Needed: the large gear between a motor and the hollow reducer that turns a palletizing robot.

- It sits on the reducer's input sleeve: a flat seat 140 mm across, with a 99.98 mm spigot that stands 7 mm above it and six M8 threads on a 120 mm circle.
- An 80 mm tube passes up the middle. A shaft seal, 80 x 100 x 7, must sit in the gear above the spigot and run on that tube.
- The pinion has 28 teeth of module 2.5, 20° pressure angle, on an axis 150 mm away. Its teeth reach from 2 mm below the seat to 30 mm above it.
- Peak torque at this gear is 270 N m, at up to 910 rpm, in grease.
- The reducer divides by 36 after it. Tooth play may move a carton 2.63 m out by 0.5 mm at most.
- 300 a year, at low cost.

An axis distance of 150 mm and a 28-tooth pinion leave 92 teeth, on a 230 mm pitch circle. The face is 28 mm wide, and the pinion overlaps it by 2 mm at each side.

The tooth force is 270 / 0.115 = 2,350 N. That gives about 590 MPa between the flanks, and some 840 with a load factor of 2. Tempered steel would be near its limit, so the gear is 16MnCr5, hobbed and case-hardened to 60 HRC.

Hardening distorts it, so bore and seat are then ground with the gear held by its pitch circle. The flanks stay as hobbed, which saves a costly step. Each gear's teeth are thinned by 0.15 mm; the 0.3 mm of play moves the carton 0.3 / 115 / 36 × 2,630 = 0.2 mm.

The web is 14 mm thick: 7 for the spigot and 7 for the seal, in one 100 mm bore. The dish above it sinks the screw heads below the rim. The corner at the dish's foot has a radius of 2 mm, as a sharp one could crack in the quench.

The gear is bedded on its seat in flange sealant. Otherwise grease would creep under it, past the spigot and down the tube.

The model, in CadQuery:

```python
"""Centre gear. It is case-hardened to 60 HRC, and then ground in bore and seat. The flanks stay as hobbed"""

import math
import cadquery as cq


def polar(r, degrees):
    return r * math.cos(math.radians(degrees)), r * math.sin(math.radians(degrees))


LEAD = 1  # lead-in chamfer of bores and spigots
CLEAR = {3: 3.4, 4: 4.5, 5: 5.5, 6: 6.6, 8: 9, 10: 11, 12: 13.5, 16: 17.5, 20: 22}


def circle_of(pcd, count, start=0, about=(0, 0)):
    return [tuple(a + b for a, b in zip(about, polar(pcd / 2, start + 360 * k / count))) for k in range(count)]


def involute(module, teeth, backlash):
    """The outline of a 20 degree spur gear with a tooth on +x."""
    pitch, alpha = module * teeth / 2, math.radians(20)
    base, root, tip = pitch * math.cos(alpha), pitch - 1.25 * module, pitch + module
    roll = lambda r: math.tan(math.acos(base / r)) - math.acos(base / r)
    half = lambda r: math.degrees((math.pi * module - 2 * backlash) / (4 * pitch) + roll(pitch) - roll(max(r, base)))
    radii = [root + (tip - root) * k / 4 for k in range(5)]
    outline = cq.Workplane("XY").moveTo(*polar(root, -half(root)))
    for k in range(teeth):
        a = 360 * k / teeth
        outline = (
            outline
            .spline([polar(r, a - half(r)) for r in radii[1:]], includeCurrent=True)
            .threePointArc(polar(tip, a), polar(tip, a + half(tip)))
            .spline([polar(r, a + half(r)) for r in radii[-2::-1]], includeCurrent=True)
            .threePointArc(polar(root, a + 180 / teeth), polar(root, a + 360 / teeth - half(root)))
        )
    return outline.close()


GEAR_BOLTS = circle_of(120, 6)
GEAR_PILOT = 100
MODULE = 2.5
GEAR_TEETH = 92
GEAR_W = 28
BACKLASH = 0.15
GEAR_WEB, GEAR_DISH = 14, 190
DISH_FILLET = 2  # a sharp corner at the dish's foot could crack in the quench

dish = (
    cq.Workplane("XZ")
    .polyline([(0, GEAR_WEB), (GEAR_DISH / 2 - 4, GEAR_WEB), (GEAR_DISH / 2, GEAR_W), (0, GEAR_W)])
    .close()
    .revolve(360, (0, 0), (0, 1))
    .edges("<Z")
    .fillet(DISH_FILLET)
)

gear = involute(MODULE, GEAR_TEETH, BACKLASH).extrude(GEAR_W).cut(dish)
gear = gear.faces("<Z").workplane(origin=(0, 0, 0)).hole(GEAR_PILOT)
gear = gear.edges("%CIRCLE").filter(lambda e: abs(e.radius() - GEAR_PILOT / 2) < 0.01).chamfer(LEAD)
gear = gear.faces("<Z").workplane(origin=(0, 0, 0)).pushPoints(GEAR_BOLTS).hole(CLEAR[8])

result = gear
```
